- One bracket for two jobs on a care bed's side tube, 30 mm wide and 60 mm high. Each bed has two in each place, so 1,200 a year.
- Under the tube: holds an M8 shoulder screw on which a stay swings. The screw's axis runs across the bed, 34 mm below the tube. The face it seats on is 20 mm inboard of the tube's inner face.
- On the tube's outer face: carries a 30 mm rubber buffer with an M8 x 20 stud, on which a side rail lands. The stud is vertical, 34 mm out from the tube, and the buffer's seat is 3 mm below the tube's underside.
- Loads: about 0.5 kN along the stay, and 750 N down on the buffer if somebody leans on the folded rail.

Both places need a threaded hole 34 mm from a tube face, so a short angle does both jobs, turned to suit. It is 50 x 50 x 8 in S235, sawn to 50 mm.

Under the tube, the plain leg spans the 20 mm offset and the tube's full 30 mm width. On the side, the same leg lies upright against the outer face, and the tapped leg makes a shelf for the buffer.

The thickness comes from the thread: 8 mm gives M8 one diameter of engagement without a nut. Strength follows easily. 750 N at 26 mm from the leg's root bends a 50 x 8 section with 20 Nm, about 37 MPa. The bracket is tumbled, welded on, and powder-coated with its thread masked.

CAD program (FreeCAD, mm):

```python
"""Frame bracket. Tapped M8, for the foot of a calf stay or for the buffer on which a rail folds down.

The face that lies on the tube is at z = 0, and the tapped leg points up from it. Under the tube the bracket
is turned upside down; on the tube's side it is turned a quarter about x, so that the tapped leg lies level at the bottom.
"""

import FreeCAD as App
import Part
from FreeCAD import Vector

BRACKET_ANGLE = (50, 50, 8)
BRACKET_L = 50
BRACKET_HOLE = 34
section = BRACKET_ANGLE
length = BRACKET_L
holes = [0]
drop = BRACKET_HOLE
d = 8

wide, high, wall = section
points = [(0, 0), (wide, 0), (wide, wall), (wall, wall), (wall, high), (0, high), (0, 0)]
profile = Part.makePolygon([Vector(-length / 2, y, z) for y, z in points])
stock = Part.Face(profile).extrude(Vector(length, 0, 0))
for x in holes:
    stock = stock.cut(Part.makeCylinder(d / 2, wall + 2, Vector(x, -1, drop), Vector(0, 1, 0)))

result = stock
Part.show(result)
```
